The last long link of a 7 kg robot arm: it rolls on the elbow and holds the wrist in a fork. Datum: centre of the wrist's bend axis; x forward, y left, in mm.

- Rear: roll reducer's output face at x −187.5, hub Ø70, eight M3 and two Ø3 dowels on Ø62. These screws can only be driven from the front. Cables enter on this axis.
- Wrist: 80 wide; its turning parts come back to x −72.
- Left: bend reducer's output face at y 41, hub Ø62, eight M3 and two Ø3 dowels on Ø54, with an input bearing of Ø37 on the same axis.
- Right: hollow pivot Ø42, flange face at y −46, four M3 on Ø50.
- Motor: 40 square, 96 long, along y, 103.5 behind the datum, front face at y 43.
- The gripper's sockets go on top, behind the wrist.
- Loads: 58 N·m peak in roll, 29 N·m in bend.
- Coolant spray. 1,000 a year.

The link is a box that opens into a fork, with a motor lying across it. I sand cast it in A356, with one core that fills both the hollow and the fork. Milling it from solid would cut most of the block away.

The tines stand 84 mm apart, 2 mm clear of the wrist on each side, and the fork's floor lies at x −73, just behind the wrist's sweep. The bend axis needs its reducer, input bearing and pivot in line, so their seats are bored in one set-up.

The rear wall is 6 mm thick under the roll reducer's screws. A Ø70 opening in the fork's floor lets the driver in: the M3 heads on Ø62 reach to Ø67.5. A cap closes it afterwards.

Both sides are open, milled flat at y ±50 for covers, so motor and belt can be reached. A window on top takes a plate for the user's sockets.

CAD program (build123d, mm):

```python
"""Forearm."""

import math
from collections import namedtuple
from functools import cache
from build123d import *

FOREARM = 470
STOCK = 2
DRAFT = 1.1
PRESS = 0.02
LEAD = 0.5
PITCH = {3: 0.5, 4: 0.7, 5: 0.8, 6: 1, 8: 1.25}
TAP_DRILL = {3: 2.5, 4: 3.3, 5: 4.2, 6: 5, 8: 6.8}
CLEAR = {3: 3.4, 4: 4.5, 5: 5.5, 6: 6.6, 8: 9}
GAUGE, NOTCH_DEEP, NOTCH_LONG = 4, 1.5, 4.5  # at its origin, a gauge pin lies in a notch on each side of a joint's seam
CENTRE = ((0, 0),)


def ring(pcd, count, at=(0, 0), phase=0.5):
    """Evenly spaced spots on a circle; phase is the first one's part of a step."""
    turns = [2 * math.pi * (k + phase) / count for k in range(count)]
    return [(at[0] + pcd / 2 * math.cos(t), at[1] + pcd / 2 * math.sin(t)) for t in turns]


def grid(us, vs):
    return [(u, v) for u in us for v in vs]


Reducer = namedtuple("Reducer", "size ratio d pcd screw screws hub hub_pcd hub_screw hub_screws dowel pilot front back length web gear race shaft bore grams")
R20 = Reducer(20, 50, 90, 84, 3, 12, 70, 62, 3, 8, 3, 75, 13, 27, 42, 7, 51, 72, 38, 25, 980)
R17 = Reducer(17, 80, 80, 74, 3, 8, 62, 54, 3, 8, 3, 64, 6, 15, 18.5, 3, 43, 63, 25, 8, 420)
Belt = namedtuple("Belt", "pitch small large length")
BELTS = {"J1": Belt(5, 28, 38, 400), "J2": Belt(5, 28, 38, 430), "J3": Belt(5, 25, 31, 500), "J4": Belt(3, 24, 46, 183), "J5": Belt(3, 32, 32, 303)}


def centres(belt):
    """Distance between the shafts that a belt of stock length gives."""
    span = belt.length - belt.pitch * (belt.small + belt.large) / 2
    step = belt.pitch * (belt.large - belt.small) / math.pi
    return (span + math.sqrt(span**2 - 2 * step**2)) / 4


def hub_spots(unit, at=(0, 0)):
    return ring(unit.hub_pcd, unit.hub_screws, at)


def dowel_spots(unit, at=(0, 0)):
    return ring(unit.hub_pcd, 2, at, 0)


SEAM = 280  # where the forearm turns on the elbow
J4_FACE = SEAM + 2.5
J4_SLEEVE = (24, 21, 54, 52)
FORE_BACK, FORE_HIGH, FORE_HALF, FORE_EDGE, NOSE_R = SEAM + 0.5 - FOREARM, 53, 62, 20, 49
FORE_SEAT, TINE_IN, TINE_FLOOR, CROTCH, FORE_WALL = 50, 42, 46, -73, 8
FORE_SCREWS = [(37, 0), *grid((-62, -181), (-35, 35))]
TOP_PLATE = (-187, -74, 40)
TOP_SEAT = 49.5
TOP_SCREWS = grid((-182, -79), (-35, 35))
SPARE_THREAD = (-36, 46)  # for the user's hose clip; a screw blanks it
CAP = (70, 6)  # closes the opening through which the J4 screws are driven
J5_FACE, J5_MOTOR_X, J5_MOTOR_Y = 41, -centres(BELTS["J5"]), 43
J5_PLATE_SLOTS = grid((-11, 11), (-26, 26))
WRIST_BEARING = (25, 37, 7)
WRIST_SEAL = (42, 50, 3)
WRIST_PIVOT_PCD = 50
FORE_POST = (-169, 13)
FORE_POST_Z = -43
POST_THREAD = 14
TINE_CLIP = (-66, 7)
FORE_EARTH, FORE_EARTH_Y = (-152, -35), J5_MOTOR_Y
WRIST_R = 48


def circles(d, spots=CENTRE):
    with BuildSketch(mode=Mode.PRIVATE) as sketch:
        with Locations(*spots):
            Circle(d / 2)
    return sketch.sketch


def oblong(u0, u1, v0, v1, corner=0):
    with BuildSketch(mode=Mode.PRIVATE) as sketch:
        with Locations(((u0 + u1) / 2, (v0 + v1) / 2)):
            Rectangle(abs(u1 - u0), abs(v1 - v0))
        if corner:
            fillet(sketch.vertices(), corner)
    return sketch.sketch


def slots(width, travel, spots, angle=90):
    with BuildSketch(mode=Mode.PRIVATE) as sketch:
        with Locations(*spots):
            SlotCenterToCenter(travel, width, rotation=angle)
    return sketch.sketch


def rounded(corners):
    """A polygon through (u, v, corner radius), counter-clockwise."""
    with BuildSketch(mode=Mode.PRIVATE) as sketch:
        Polygon(*[corner[:2] for corner in corners], align=None)
        for u, v, radius in corners:
            if radius:
                fillet(sketch.vertices().sort_by_distance((u, v, 0))[0], radius)
    return sketch.sketch


def wrapped(wheels, inset=0):
    """The outline that runs counter-clockwise round circles (u, v, radius), like a belt."""
    wheels = [(Vector(u, v), radius - inset) for u, v, radius in wheels]
    spans = []
    for (a, ra), (b, rb) in zip(wheels, wheels[1:] + wheels[:1]):
        heading = (b - a).normalized().rotate(Axis.Z, math.degrees(math.asin((ra - rb) / (b - a).length)))
        outward = heading.rotate(Axis.Z, -90)
        spans.append((a + outward * ra, b + outward * rb, heading))
    with BuildSketch(mode=Mode.PRIVATE) as sketch:
        with BuildLine():
            for (start, end, heading), following in zip(spans, spans[1:] + spans[:1]):
                Line(start, end)
                TangentArc(end, following[0], tangent=heading)
        make_face()
    return sketch.sketch


def merged(*outlines, less=(), within=None):
    with BuildSketch(mode=Mode.PRIVATE) as sketch:
        for outline in outlines:
            add(outline)
        for outline in less:
            add(outline, mode=Mode.SUBTRACT)
        if within:
            add(within, mode=Mode.INTERSECT)
    return sketch.sketch


def level(axis, at):
    """The sketch plane across an axis. Its coordinates are (y, z) across X, (x, z) across Y and (x, y) across Z."""
    return {"X": Plane.YZ.offset(at), "Y": Plane.XZ.offset(-at), "Z": Plane.XY.offset(at)}[axis]


def extruded(outline, axis, start, end, draft=0, edge=0):
    """A sketch extruded along an axis, with draft toward the end and a radius round the end face."""
    with BuildPart(mode=Mode.PRIVATE) as block:
        extrude(outline, abs(end - start), taper=draft)
        if edge:
            fillet(block.edges().group_by(Axis.Z)[-1], edge)
        if (end < start) != (axis == "Y"):
            mirror(about=Plane.XY, mode=Mode.REPLACE)
    return block.part.moved(level(axis, start).location)


def revolved(profile, places=(Location(),)):
    """A profile of (radius, z) revolved about Z, once at each place."""
    with BuildPart(mode=Mode.PRIVATE) as body:
        with BuildSketch(Plane.XZ):
            Polygon(*dict.fromkeys(profile), align=None)
        revolve(axis=Axis.Z)
    return [body.part.moved(place) for place in places]


def pad(outline, axis, start, end, draft=0, edge=0, mode=Mode.ADD):
    add(extruded(outline, axis, start, end, draft, edge), mode=mode)


def pocket(outline, axis, start, end, draft=0, edge=0):
    pad(outline, axis, start, end, draft, edge, Mode.SUBTRACT)


def turned(profile, places=(Location(),), mode=Mode.ADD):
    add(revolved(profile, places), mode=mode)


WAYS = {"+X": (1, 0, 0), "-X": (-1, 0, 0), "+Y": (0, 1, 0), "-Y": (0, -1, 0), "+Z": (0, 0, 1), "-Z": (0, 0, -1)}


def seat(way, at, spot=(0, 0), turn=0):
    """A place on a face that looks along way: its Z points that way, its X along the sketch plane's first axis."""
    plane = level(way[1], at)
    return Plane(plane.from_local_coords(spot), plane.x_dir, WAYS[way]).location * Rot(0, 0, turn)


def seats(way, at, spots):
    return [seat(way, at, spot) for spot in spots]


Cut = namedtuple("Cut", "kind name way top floor shape size")


def outward(way):
    return 1 if way[0] == "+" else -1


def faced(name, way, floor, outline, stock=STOCK):
    """An open face."""
    return Cut("face", name, way, floor + outward(way) * stock, floor, outline, 0)


def milled(name, way, top, floor, outline, cutter):
    """A pocket, window or rim whose corners suit the cutter."""
    return Cut("pocket", name, way, top, floor, outline, cutter)


def recess(name, way, top, floor, d, spots=CENTRE):
    """A round pocket or spot face."""
    return Cut("recess", name, way, top, floor, spots, d)


def bored(name, way, top, floor, d, spots=CENTRE):
    """An H7 seat with a lead-in."""
    return Cut("bore", name, way, top, floor, spots, d)


def line_bored(name, way, top, floor, d, spots=CENTRE):
    """An H7 seat that is roughed from its own side, and finished from the other in line with the seat opposite."""
    return [Cut("rough", name, way, top, floor, spots, d), Cut("line", name, ("-" if way[0] == "+" else "+") + way[1], floor, top + outward(way), spots, d)]


def spot_faced(name, way, top, floor, d, spots):
    return Cut("spot", name, way, top, floor, spots, d)


def origin_notch(way, top, radius, angle, about=(0, 0), long=NOTCH_LONG):
    """A round-bottomed notch in a rim of this radius."""
    return recess("origin notch", way, top, top - outward(way) * long, GAUGE, ring(2 * (radius - NOTCH_DEEP) + GAUGE, 1, about, angle / 360))


def back_faced(name, way, top, floor, d, spots=CENTRE):
    """A round face that a disc cutter reaches through a bore."""
    return Cut("back", name, way, top, floor, spots, d)


def drilled(name, way, top, floor, d, spots):
    return Cut("drill", name, way, top, floor, spots, d)


def reamed(name, way, top, floor, d, spots):
    return Cut("ream", name, way, top, floor, spots, d)


def tapped(name, way, top, depth, m, spots):
    return Cut("tap", name, way, top, top - outward(way) * depth, spots, m)


def earth_point(way, at, spot):
    """A spot face that stays bare, and the thread for its earth screw."""
    return [spot_faced("earth boss", way, at + outward(way) * STOCK, at, 13, [spot]), tapped("earth screw", way, at, 8.5, 4, [spot])]


def tap_drill_depth(m, depth):
    """Depth of the drill's point under a thread of this depth."""
    return depth + 2 * PITCH[m] + 0.3 * TAP_DRILL[m]


def thread_profile(m, depth):
    core, point = TAP_DRILL[m] / 2, tap_drill_depth(m, depth)
    return [(0, LEAD), (m / 2, LEAD), (m / 2, -depth), (core, -depth), (core, 0.6 * core - point), (0, -point)]


def machine(cuts):
    """Takes machined features off the part that is being built: faces and seats first, then the holes."""
    pockets, holes = [], []
    for kind, _, way, top, floor, shape, size in cuts:
        depth, r, above = abs(top - floor), size / 2, top + outward(way) * LEAD
        if kind == "tap":
            holes += revolved(thread_profile(size, depth), seats(way, top, shape))
        elif kind in ("drill", "ream"):
            holes.append(extruded(circles(size, shape), way[1], above, floor))
        elif kind in ("bore", "rough"):
            pockets += revolved([(0, LEAD), (r + 2 * LEAD, LEAD), (r, -LEAD), (r, -depth), (0, -depth)], seats(way, top, shape))
        elif kind in ("recess", "back", "spot"):
            pockets.append(extruded(circles(size, shape), way[1], top if kind == "back" else above, floor))
        elif kind != "line":
            pockets.append(extruded(shape, way[1], above, floor))
    add(pockets, mode=Mode.SUBTRACT)
    add(holes, mode=Mode.SUBTRACT)


SIDES = (("+Y", 1), ("-Y", -1))


def forearm_outline(inset=0):
    """Side view; it runs on behind the seam, where the forearm and its covers are cut off."""
    return wrapped([(0, 0, NOSE_R), (FORE_BACK - 8, 0, FORE_HIGH)], inset)


def forearm_mouth():
    bosses = [slots(10, 12, [(x, z + math.copysign(6, z))]) if z else slots(10, 12, [(x + 6, z)], 0) for x, z in FORE_SCREWS]
    return merged(forearm_outline(7), less=bosses, within=oblong(FORE_BACK + FORE_WALL + STOCK, 60, -60, 60))


@cache
def forearm_skin():
    x, back, half = FORE_POST[0], FORE_BACK - STOCK, FORE_SEAT + STOCK
    with BuildPart() as skin:
        for _, side in SIDES:
            pad(forearm_outline(), "Y", 0, side * FORE_HALF, DRAFT, FORE_EDGE)
        pad(rounded([(back - 1, 0, 0), (back, -half, 0), (60, -half, 0), (60, half, 0), (back, half, 0)]), "Z", -60, 60, mode=Mode.INTERSECT)
        pocket(oblong(CROTCH, 80, -TINE_IN, TINE_IN, 3), "Z", -60, 60)
        pad(circles(R17.hub - 2), "Y", J5_FACE - STOCK, TINE_IN)
        for _, side in SIDES:
            pad(oblong(x - 14, x + 10, -FORE_HIGH - 2, -FORE_HIGH + 5, 3), "Y", 0, side * 36, DRAFT, 1.5)  # fixing pad underneath
    return skin.part


@cache
def forearm_room():
    """The hollow of the forearm."""
    back, front = FORE_BACK + FORE_WALL + STOCK, CROTCH - CAP[1] - 1
    behind = oblong(back, front, -60, 60)
    with BuildPart() as room:
        pad(oblong(back, front, -46, 44, 12), "Y", -38, J5_MOTOR_Y - 6)
        for _, side in SIDES:
            pad(forearm_mouth(), "Y", side * (TINE_FLOOR + 1.5), side * (FORE_SEAT + STOCK))
        pad(merged(forearm_mouth(), within=behind), "Y", J5_MOTOR_Y + 1.5, FORE_SEAT)
        pad(merged(forearm_mouth(), within=oblong(back, front, -46, 44, 12)), "Y", -38, -FORE_SEAT)
        pad(oblong(J5_MOTOR_X - 23, J5_MOTOR_X + 22, -21.5, 21.5, 4), "Y", 0, FORE_SEAT)
        pad(oblong(back + 8, J5_MOTOR_X - 32, -28, 28, 8), "Y", 0, FORE_SEAT)
        pocket(slots(12, 30, [(FORE_POST[0], FORE_POST[1] + 15)]), "Z", -50, FORE_POST_Z)
        pad(circles(J4_SLEEVE[3] - 2), "X", FORE_BACK - STOCK - 1, back + 1)
        pad(circles(CAP[0] - 2 * STOCK), "X", front - 6, CROTCH)
    return room.part


def forearm_cuts():
    face, inner = J4_FACE - FOREARM, FORE_BACK + FORE_WALL
    half = TOP_PLATE[2]
    return [
        *[faced("cover seat", way, side * FORE_SEAT, oblong(FORE_BACK - 3, NOSE_R + 1, -FORE_HIGH - 1, FORE_HIGH + 1)) for way, side in SIDES],
        recess("face under the J5 screws", "+Y", TINE_FLOOR + 1.5, TINE_FLOOR, R17.hub),
        *line_bored("input bearing seat", "+Y", TINE_FLOOR, J5_FACE - STOCK - 1, WRIST_BEARING[1] - PRESS),
        back_faced("J5 reducer face", "-Y", J5_FACE - 4, J5_FACE, R17.hub - 1),
        milled("motor plate seat", "+Y", TINE_FLOOR + 1.5, J5_MOTOR_Y, oblong(J5_MOTOR_X - 25, J5_MOTOR_X + 25, -34, 34, 6.5), 12),
        drilled("J5 screws", "+Y", TINE_FLOOR, J5_FACE - STOCK - 1, CLEAR[R17.hub_screw], hub_spots(R17)),
        reamed("J5 dowels", "+Y", TINE_FLOOR, J5_FACE - STOCK - 1, R17.dowel, dowel_spots(R17)),
        tapped("motor plate", "+Y", J5_MOTOR_Y, 7, 3, [(J5_MOTOR_X + u, v) for u, v in J5_PLATE_SLOTS]),
        *[tapped("cover", way, side * FORE_SEAT, 9, 3, FORE_SCREWS) for way, side in SIDES],
        *earth_point("+Y", FORE_EARTH_Y, FORE_EARTH),
        recess("pivot seat", "-Y", -TINE_FLOOR - 1.5, -TINE_FLOOR, WRIST_PIVOT_PCD + 10),
        bored("pivot bore", "-Y", -TINE_FLOOR, 1 - TINE_IN, WRIST_SEAL[0]),
        origin_notch("-Y", -FORE_SEAT, WRIST_R, 90, long=FORE_SEAT - TINE_IN + 1),
        recess("clip seat", "-Y", -TINE_FLOOR - 1.5, -TINE_FLOOR, 24, [TINE_CLIP]),
        tapped("pivot and clip", "-Y", -TINE_FLOOR, 5, 3, [*ring(WRIST_PIVOT_PCD, 4), TINE_CLIP]),
        faced("back", "-X", FORE_BACK, oblong(-FORE_SEAT - 3, FORE_SEAT + 3, -FORE_HIGH - 1, FORE_HIGH + 1), STOCK + 1),
        bored("J4 pilot", "-X", FORE_BACK, face, R20.hub),
        recess("sleeve opening", "-X", face, inner + STOCK + 1, J4_SLEEVE[3] + 2),
        origin_notch("-X", FORE_BACK, FORE_HIGH, -90),
        back_faced("face under the J4 screws", "-X", inner, inner + 4, R20.hub),
        drilled("J4 screws", "-X", face, inner + 1, CLEAR[R20.hub_screw], hub_spots(R20)),
        reamed("J4 dowels", "-X", face, inner + 1, R20.dowel, dowel_spots(R20)),
        milled("top plate seat", "+Z", FORE_HIGH, TOP_SEAT, oblong(FORE_BACK - 12, CROTCH + 12, -half - 0.5, half + 0.5, 8), 12),
        milled("top window", "+Z", TOP_SEAT, 39, oblong(TOP_PLATE[0] + 11, TOP_PLATE[1] - 13, -28, 28, 8), 12),
        tapped("top plate", "+Z", TOP_SEAT, 8.5, 4, TOP_SCREWS),
        recess("blanking screw seat", "+Z", FORE_HIGH, 48, 6, [SPARE_THREAD]),
        tapped("spare thread", "+Z", 48, 5, 3, [SPARE_THREAD]),
        recess("cap seat", "+X", CROTCH, CROTCH - CAP[1] - 4, CAP[0]),
    ]


def post_entry():
    """The fixing pad's thread runs through and takes the harness post inside."""
    return seat("-Z", -FORE_HIGH - 2, FORE_POST)


with BuildPart() as forearm:
    add(forearm_skin())
    add(forearm_room(), mode=Mode.SUBTRACT)
    machine(forearm_cuts())
    turned(thread_profile(4, POST_THREAD), [post_entry()], Mode.SUBTRACT)

result = forearm.part
```
